A flat heater and a soft insulating pad, both 120 mm across, must be pressed evenly against a hot plate, and this part does the pressing from below. From the centre, M4 studs with 9 mm wave washers and nuts pull it up at the centre and at radius 52 (45°, 135°, 225°, 315°). Three ceramic spacers, 7 mm across, pass it without touching at radius 52 (30°, 150°, 270°). In assembly a 9 mm plain washer goes up through the part ahead of each spacer. A ceramic bush with an 8 x 18 mm shank and a 12 x 22 mm head passes at x -44, its head resting on this part. Two 3 mm sensor tubes pass at (44, ±5). The heater reaches 500 °C, and stirring magnets work through the part. We use 10,000 a year.

The part must stay stiff and springy near a 500 °C heater without shorting the magnets' field, so it is stainless 304, pierced and blanked flat.

It matches the heater at 120 mm, so it presses out to the rim. At 2 mm it is stiff enough to spread the pull of five nuts, yet adds little distance between magnets and vessel.

The stud holes are 5 mm. The spacer holes are 10 mm, which lets the 9 mm washers through and leaves 1.5 mm of air round each spacer, so no heat passes by contact. They stand 3 mm from the rim, one and a half thicknesses, the least that punches cleanly. A 9 mm slot takes the bush's shank and leaves a ledge under its head. An equal slot on the other side passes the sensor tubes.

The part in CadQuery (millimetres):

```python
"""Locking plate."""

from math import cos, radians, sin
import cadquery as cq


def polar(r, angle):
    return r * cos(radians(angle)), r * sin(radians(angle))


STACK_D = 120
LOCK_T = 2
WASHER_D = 9
STUD_R = 52
STUD_HOLE = 5
STUDS = [polar(STUD_R, angle) for angle in (30, 150, 270)]  # the spacers pass here
CLAMPS = [(0, 0)] + [polar(STUD_R, angle) for angle in range(45, 360, 90)]  # studs and nuts pull the part up here
FEED_R = 44
FEED_PITCH = 10
FEED_SLOT = 9
LEADS, SENSORS = (-FEED_R, 0), (FEED_R, 0)
STACK_HOLES = [(STUD_HOLE, CLAMPS), (WASHER_D + 1, STUDS)]
LOCK = LOCK_T, STACK_HOLES, [SENSORS, LEADS]


def layer(thickness, holes, slots):
    """A disc of the heater stack."""
    disc = cq.Workplane("XY").circle(STACK_D / 2).extrude(thickness)
    for d, places in holes:
        disc = disc.faces(">Z").workplane(origin=(0, 0, 0)).pushPoints(places).hole(d)
    return (
        disc.faces(">Z")
        .workplane(origin=(0, 0, 0))
        .pushPoints(slots)
        .slot2D(FEED_PITCH + FEED_SLOT, FEED_SLOT, 90)
        .cutThruAll()
    )


result = layer(*LOCK)
```
